- Rear wall of the electronics tower on a drone. It carries the cooling fan inside and a rain hood outside.
- Datum: middle of the wall's lower edge, on the deck; x across, z up.
- Deck below (1.9 mm thick) and lid above (2 mm), 101.9 mm apart, each with slots 13.6 × 2.2 mm at x = ±16.
- Side walls: inner faces 71 mm apart.
- Fan: 40 × 40 × 10 mm, 17 g, opening 38 mm, screw holes on a 32 mm square, centre at z = 64.
- Hood: two M3 screws at x = ±28, z = 64.
- The joints are sealed after assembly.
- Loads: vibration only. Weight counts.
- Yearly need: 100.

The wall only has to hold a 17 g fan and a hood, so weight decides the material. Phenolic laminate 2 mm thick weighs about half as much as aluminium of the same thickness. It is routed flat in one setting.

The panel is 70.8 mm wide, 0.1 mm clear of each side wall, and as tall as the gap between deck and lid. Two tabs at the top and two at the bottom drop into the slots and locate it without screws. They are 1.8 mm long, so none stands proud. Relief holes of 2.4 mm beside each tab let the edge seat fully, which also leaves a thin, even joint to seal. The reliefs themselves stay open through the wall, each 2.4 mm wide and 1.2 mm high, so all eight must be filled with sealant too.

The air hole is 37 mm across, slightly less than the fan's opening, so the fan's frame is backed all round. It leaves about 2.5 mm to the fan's screw holes. All six screw holes are plain 3.2 mm, for through screws and nuts, because 2 mm laminate holds no thread.

CAD program (CadQuery, mm):

```python
"""Tower back. The program's y is the brief's z; its own z runs outward from the wall's inner face."""

import cadquery as cq

PLATE = 2
CLEAR = {2.5: 2.7, 3: 3.2}
TAB = 12
TAB_L = 1.8
TAB_RELIEF = 2.4
TOWER_W = 75
TOWER_TAB_X = 16
TRAY_POST, SHELF_T, LID_POST = 27, 1.9, 73  # lower posts, a tray on them and upper posts: together the gap between deck and lid
TOWER_H = TRAY_POST + SHELF_T + LID_POST
FAN = 40
FAN_SCREW = 16
FAN_Z = 64
HOOD_SCREW = 28


def pair(x, y=0):
    return [(-x, y), (x, y)]


def four(x, y):
    return pair(x, -y) + pair(x, y)


def wall(width, height, tabs):
    """A wall that stands on y = 0 between two plates, with a tab into each."""
    outline = cq.Workplane("XY").moveTo(-width / 2, 0)
    # along the bottom to the right, then along the top to the left
    for step, y in ((1, 0), (-1, height)):
        for x in tabs[::step]:
            start, end = x - step * TAB / 2, x + step * TAB / 2
            relief = step * TAB_RELIEF
            outline = (
                outline.lineTo(start - relief, y)
                .threePointArc((start - relief / 2, y + relief / 2), (start, y))
                .lineTo(start, y - step * TAB_L)
                .lineTo(end, y - step * TAB_L)
                .lineTo(end, y)
                .threePointArc((end + relief / 2, y + relief / 2), (end + relief, y))
            )
        outline = outline.lineTo(step * width / 2, y).lineTo(step * width / 2, height - y)
    return outline.close().extrude(PLATE)


FAN_SCREWS = [(x, y + FAN_Z) for x, y in four(FAN_SCREW, FAN_SCREW)]
HOOD_SCREWS = pair(HOOD_SCREW, FAN_Z)


def make_tower_back():
    return (
        wall(TOWER_W - 2 * PLATE - 0.2, TOWER_H, (-TOWER_TAB_X, TOWER_TAB_X))
        .faces(">Z")
        .workplane(origin=(0, 0, 0))
        .pushPoints([(0, FAN_Z)])
        .hole(FAN - 3)
        .faces(">Z")
        .workplane(origin=(0, 0, 0))
        .pushPoints(FAN_SCREWS + HOOD_SCREWS)
        .hole(CLEAR[3])
    )


result = make_tower_back()
```
